The top of a cart's sheet-metal hood is mostly open, so that the hood can be drawn forward past an upright gearbox. One front corner needs a fixed piece of top.

- Datum: x from the cart's middle, y from the hood's front face.
- The hood's skin is 2 mm thick. Its inner faces lie at x = 598 and y = 2 and meet in a 98 mm inside radius. The piece may be welded to them, flush with the top.
- The gearbox neck is 206 mm across, centred at x = 292, and must pass freely.
- A removable front panel covers the top as far as x = 476 and y = 290, and needs an edge to lie on.
- A rear lid begins at y = 291 and needs one M6 fixing at x = 460, y = 307. There is no access from below.
- A fitter may lean on the free edge: 300 N.
- 40 a year.

A flat plate is enough here. It is laser cut from 3 mm S235, welded inside the hood's front and side walls and powder coated with them.

Its outer corner follows the hood's 98 mm inside radius. The free edge lies at x = 449: 54 mm clear of the gearbox neck, and 27 mm under the front panel. The plate runs back to y = 322, so the rear lid overlaps it by 31 mm. A clinch nut at x = 460, y = 307 takes the lid's screw without a hand underneath.

The thickness comes from the fitter. If only the side weld held, 300 N at 149 mm would give 45 N m on the 222 mm of straight side behind the corner radius: 134 MPa at 3 mm, but 302 MPa at 2 mm, past the yield of 235 MPa. The free rear corner is rounded to 5 mm.

The model, in CadQuery:

```python
"""Hood corner."""

import cadquery as cq

CLINCH = {4: (5.4, 7.9, 2), 6: (8.7, 11, 4)}  # self-clinching nuts: hole, body, height
SKIN, SHEET = 2, 3  # covers; brackets and inner walls
WIDTH = 1200
CORNER_R = 100
PANEL_X = (-12, 476)
PANEL_LAP = 27
TOP_L = 322
HOOD_LID_SCREWS = [(x, 307) for x in (-560, -250, -10, 460)]

OPENING = (PANEL_X[0] + PANEL_LAP, PANEL_X[1] - PANEL_LAP)

# The hood's welded top, from one side wall to an edge of the service opening
wall = WIDTH / 2 - SKIN
edge = OPENING[1]

result = (
    cq.Workplane("XY")
    .moveTo(edge, SKIN)
    .rect(wall - edge, TOP_L - SKIN, centered=False)
    .extrude(SHEET)
    .edges(">X and <Y")
    .fillet(CORNER_R - SKIN)
    .edges("<X and >Y")
    .fillet(5)
    .faces(">Z")
    .workplane(origin=(0, 0, 0))
    .pushPoints([(x, y) for x, y in HOOD_LID_SCREWS if x > edge])
    .hole(CLINCH[6][0])
)
```
